This panel closes the upper front of a machine bay and carries a pair of guard doors. Take the lower left corner of its outer face as datum, seen from outside. The bay leaves 1,198 mm of width. Frame posts and rails stand 20 mm behind the outer face; the deck rail's top is level with the datum and the roof rail's top is 1,253 mm above it. The posts stand from 19 to 79 mm and from 1,139 to 1,199 mm to the right. The doors need an opening 1,020 mm wide and 795 mm high that starts 99 mm to the right and 145 mm up. They weigh about 4 kg each and turn on upright 5 mm pins, 111 and 1,107 mm to the right and 9 mm behind the face. A door switch stands on the opening's folded head and reaches down behind its rear edge; one M4 screw holds it from below, 609 mm to the right and 12 mm behind the face. The frame is welded from steel tube and coated as a whole; 100 panels are needed a year.

A large, lightly loaded panel with a big opening suits 1.5 mm DC01, laser-cut and folded. All outer edges are folded back 20 mm, which stiffens the sheet and brings it to the frame.

The top fold runs on to 42 mm, so the panel hangs on the roof rail while it is welded. Between the posts the bottom fold does the same over the deck rail.

Sill, head and both jambs of the opening are folded in by 20 mm. Sill and head thereby become the ledges that hold the door pins, in 5.3 mm holes. These holes begin less than 1 mm from the bend, where folding would pull them oval, so they are drilled afterwards. The switch needs a 4.5 mm hole in the head. Relief cuts at the opening's folds keep the corners from tearing.

Without these five holes the panel could hold neither doors nor switch. The four of 5.3 mm lie in sill and head, 111 and 1,107 mm to the right and 9 mm behind the face; the one of 4.5 mm lies in the head, 609 mm to the right and 12 mm behind the face.

The part in FreeCAD (millimetres):

```python
"""Ribbon upper skin front."""

import math
import FreeCAD as App
import Part
from FreeCAD import Vector

X, Y, Z = Vector(1, 0, 0), Vector(0, 1, 0), Vector(0, 0, 1)
BOTH = (1, -1)
HEIGHT = 2050
WAIST = (765, 795)
SKIN_T = 1.5
SKIN_DEPTH = 20
SEAM = 2
SKIN_R = 4
CORNER_GAP = 0.2
ROOF_T = 2
FRAME_TOP = HEIGHT - ROOF_T
UPPER_SKIN = (WAIST[1], FRAME_TOP + SKIN_T)
EAVE = 42
BAY = (SKIN_DEPTH, 1200)  # the frame along x
SKIN = (0, BAY[1])
TUBE = 60
UPPER_DOOR_Z = (940, 1735)
UPPER_DOOR = (100, 1120)
PIN_HOLE, PIN_INSET, PIN_DEPTH = 5.3, 12, 9  # across, in from the jambs, behind the outer face
SWITCH_HOLE, SWITCH_DEPTH = 4.5, 12


def grown(span, by):
    low, high = span
    return low - by, high + by


def middle(span):
    return sum(span) / 2


def extent(span):
    low, high = span
    return high - low


def block(x, y, z):
    return Part.makeBox(extent(x), extent(y), extent(z), Vector(x[0], y[0], z[0]))


def flange(at, out, width, ears=0):
    """A square bend of inside radius SKIN_R with its leg. at: the middle of the sharp outside corner; the sheet runs out to it and folds down.
    ears: how far the leg reaches past each end of the bend."""
    t, outer = SKIN_T, SKIN_R + SKIN_T
    along = out.cross(Z)

    def point(u, down, v=-width / 2):
        return at + out * u - Z * down + along * v

    def on_arc(radius):
        reach = radius * math.sqrt(0.5)
        return point(reach - outer, outer - reach)

    section = Part.Wire([
        Part.LineSegment(point(0, outer), point(0, SKIN_DEPTH)).toShape(),
        Part.LineSegment(point(0, SKIN_DEPTH), point(-t, SKIN_DEPTH)).toShape(),
        Part.LineSegment(point(-t, SKIN_DEPTH), point(-t, outer)).toShape(),
        Part.Arc(point(-t, outer), on_arc(SKIN_R), point(-outer, t)).toShape(),
        Part.LineSegment(point(-outer, t), point(-outer, 0)).toShape(),
        Part.Arc(point(-outer, 0), on_arc(outer), point(0, outer)).toShape(),
    ])
    fold = Part.Face(section).extrude(along * width)
    if ears:
        corners = [(0, outer), (0, SKIN_DEPTH), (-t, SKIN_DEPTH), (-t, outer), (0, outer)]
        leg = Part.makePolygon([point(u, down, -width / 2 - ears) for u, down in corners])
        fold = fold.fuse(Part.Face(leg).extrude(along * (width + 2 * ears)))
    return fold


def relief(at, out, width):
    """What the sheet loses for a flange that is narrower than its edge."""
    t, outer = SKIN_T, SKIN_R + SKIN_T
    along = out.cross(Z)
    half = [(0, width / 2 + t), (-outer - t, width / 2 + t), (-outer - t, width / 2), (-outer, width / 2)]
    outline = half + [(u, -v) for u, v in reversed(half)] + half[:1]
    wire = Part.makePolygon([at + out * u + along * v for u, v in outline])
    return Part.Face(wire).extrude(Z * -t)


def pan(u, v):
    """A sheet with its outer face on z = 0 and its four edges folded down to SKIN_DEPTH."""
    inset = SKIN_R + SKIN_T
    across, up = grown(u, -inset), grown(v, -inset)
    ears = SKIN_R - CORNER_GAP
    folds = [flange(Vector(edge, middle(v), 0), X * s, extent(up), ears) for s, edge in zip((-1, 1), u)]
    folds += [flange(Vector(middle(u), edge, 0), Y * s, extent(across), ears) for s, edge in zip((-1, 1), v)]
    return block(across, up, (-SKIN_T, 0)).multiFuse(folds).removeSplitter()


def opening(panel, u, v):
    """A cut-out with its sill, its head and both jambs folded in."""
    sill = grown(u, -SKIN_T)
    edges = [(Vector(middle(u), edge, 0), Y * s, extent(sill)) for s, edge in zip(BOTH, v)]
    edges += [(Vector(edge, middle(v), 0), X * s, extent(v) - 2 * SKIN_DEPTH) for s, edge in zip(BOTH, u)]
    panel = panel.cut(block(u, v, (-SKIN_T, 0)))
    for edge in edges:
        panel = panel.cut(relief(*edge))
    return panel.multiFuse([flange(*edge) for edge in edges]).removeSplitter()


def drill(panel, d, x, depth, y):
    """An upright hole through all that lies within the span y. depth: of its axis behind the outer face."""
    low, high = grown(y, 1)
    return panel.cut(Part.makeCylinder(d / 2, high - low, Vector(x, low, -depth), Y))


# The front skin, with its origin at the middle of its lower edge
centre, half = middle(SKIN), (extent(SKIN) - SEAM) / 2
top = extent(UPPER_SKIN)
panel = pan((-half, half), (0, top))
panel = opening(panel, grown(UPPER_DOOR, 0) if centre == 0 else tuple(x - centre for x in UPPER_DOOR),
                tuple(z - UPPER_SKIN[0] for z in UPPER_DOOR_Z))

# Sill and head hold the door pins, in holes drilled after folding; the head also takes the screw of the door switch
sill, head = (z - UPPER_SKIN[0] for z in UPPER_DOOR_Z)
for x in grown(UPPER_DOOR, -PIN_INSET):
    panel = drill(panel, PIN_HOLE, x - centre, PIN_DEPTH, (sill - SKIN_T, head + SKIN_T))
panel = drill(panel, SWITCH_HOLE, middle(UPPER_DOOR) - centre, SWITCH_DEPTH, (head, head + SKIN_T))

# The top fold runs on, and hangs on the roof rail
eave = block(grown((SKIN_DEPTH - half, half), -SKIN_T - CORNER_GAP), (top - SKIN_T, top), (-EAVE, -SKIN_DEPTH))

# between posts its bottom fold runs on over the deck rail
first, last = grown(BAY, -TUBE / 2)
bottom = block(grown((first - centre, last - centre), -TUBE), (0, SKIN_T), (-EAVE, -SKIN_DEPTH))

result = panel.multiFuse([eave, bottom]).removeSplitter()
Part.show(result)
```
